We need the rear cover of a lathe chuck. It closes the mechanism and centres the chuck on the lathe. Take the face against the body as datum, on the chuck's axis.

The body has a 236 mm recess, 5 mm deep, and is 246 mm across at the back. A ring turns 0.1 mm in front of the datum. Behind, the lathe flange has a register 235 mm across and 7 mm high, whose end face is the seat. Three M16 screws on a 200 mm circle, 19° before each jaw line, pull body, cover and flange together. The body offers three M8 threads at radius 104, 20° after each jaw line.

Three springs, 9 mm across, press on locks 98 mm out and 6 mm aside, toward the M16 screws. They need 11.9 mm of length, and the locks end 6.9 mm in front of the datum. A 55 mm bar must pass. Coolant reaches the outside. Make 1,500 a year.

Two diameters must run true to each other: the spigot in the body and the recess on the flange. A turned disc of 42CrMo4, with both ground, gives that directly.

The spigot is 235.96 mm, a 0.04 mm running fit in the body. The recess is 235 mm and 6 mm deep, so the 7 mm register reaches its floor before the lip can touch the flange. The plate there is 9 mm thick and is simply squeezed between body and flange by the M16 screws. The M8 screws only hold the cover when the chuck is off the lathe. Their heads are countersunk into the recess floor, since anything proud would spoil the seat.

A gap of 0.2 mm is left at the outer seam, so that the cover bears on its inner face. Spring seats 10 mm across and 5 mm deep make up the 11.9 mm and leave 4 mm of floor. The bore is 62 mm.

The model, in FreeCAD:

```python
"""Cover."""

import math

import FreeCAD as App
import Part
from FreeCAD import Vector

JAWS = (0, 120, 240)
PLAY = 0.04  # off the shaft of a ground running fit
FLOAT = 0.2  # gap along the axis, left at the outer seam
BODY_H = 82
BORE_D = 62
REAR_D = 246
MOUNT_R = 100
MOUNT_ANGLE = -19
MOUNT_D = 17.5
SPIGOT_D = 236
COVER_Z = -77
HEIGHT, SEAM = 92, 0.5
RECESS_D, RECESS_H = 235, 6
COVER_SCREW_R = 104
COVER_SCREW_ANGLE = 20
COVER_HOLE_D, COVER_SINK_D, SPRING_SEAT_D, SPRING_SEAT = 9, 18.4, 10, 5
LOCK_X = 98
LOCK_Y = -6


def polar(r, angle):
    return r * math.cos(math.radians(angle)), r * math.sin(math.radians(angle))


def cover_section():
    """z = 0 is the face that closes the body."""
    seam, back = -BODY_H - COVER_Z - FLOAT, -HEIGHT - COVER_Z
    # radius, z, chamfer
    corners = [
        (BORE_D / 2, 0, SEAM),
        (BORE_D / 2, back + RECESS_H, 0),
        (RECESS_D / 2, back + RECESS_H, 0),
        (RECESS_D / 2, back, SEAM),
        (REAR_D / 2 - SEAM, back, SEAM),
        (REAR_D / 2, seam, SEAM),
        (SPIGOT_D / 2 - PLAY / 2, seam, 0),
        (SPIGOT_D / 2 - PLAY / 2, 0, SEAM),
    ]
    places = [Vector(x, 0, z) for x, z, _ in corners]
    points = []
    for i, (_, _, size) in enumerate(corners):
        p = places[i]
        if size:
            for q in (places[i - 1], places[(i + 1) % len(places)]):
                points.append(p + (q - p).normalize() * size)
        else:
            points.append(p)
    return Part.Face(Part.makePolygon(points + points[:1]))


cover = cover_section().revolve(Vector(0, 0, 0), Vector(0, 0, 1), 360)

recess_z = RECESS_H - HEIGHT - COVER_Z
holes = []
for a in JAWS:
    x, y = polar(MOUNT_R, MOUNT_ANGLE + a)
    holes.append(Part.makeCylinder(MOUNT_D / 2, HEIGHT, Vector(x, y, -HEIGHT / 2)))

    seat = Part.makeCylinder(SPRING_SEAT_D / 2, SPRING_SEAT, Vector(LOCK_X, LOCK_Y, -SPRING_SEAT))
    holes.append(seat.rotated(Vector(0, 0, 0), Vector(0, 0, 1), a))

    x, y = polar(COVER_SCREW_R, COVER_SCREW_ANGLE + a)
    holes.append(Part.makeCylinder(COVER_HOLE_D / 2, HEIGHT, Vector(x, y, -HEIGHT / 2)))
    # 90 degree countersink, open to the recess
    sink_h = (COVER_SINK_D - COVER_HOLE_D) / 2
    holes.append(Part.makeCone(COVER_SINK_D / 2, COVER_HOLE_D / 2, sink_h, Vector(x, y, recess_z)))

for hole in holes:
    cover = cover.cut(hole)

result = cover
Part.show(result)
```
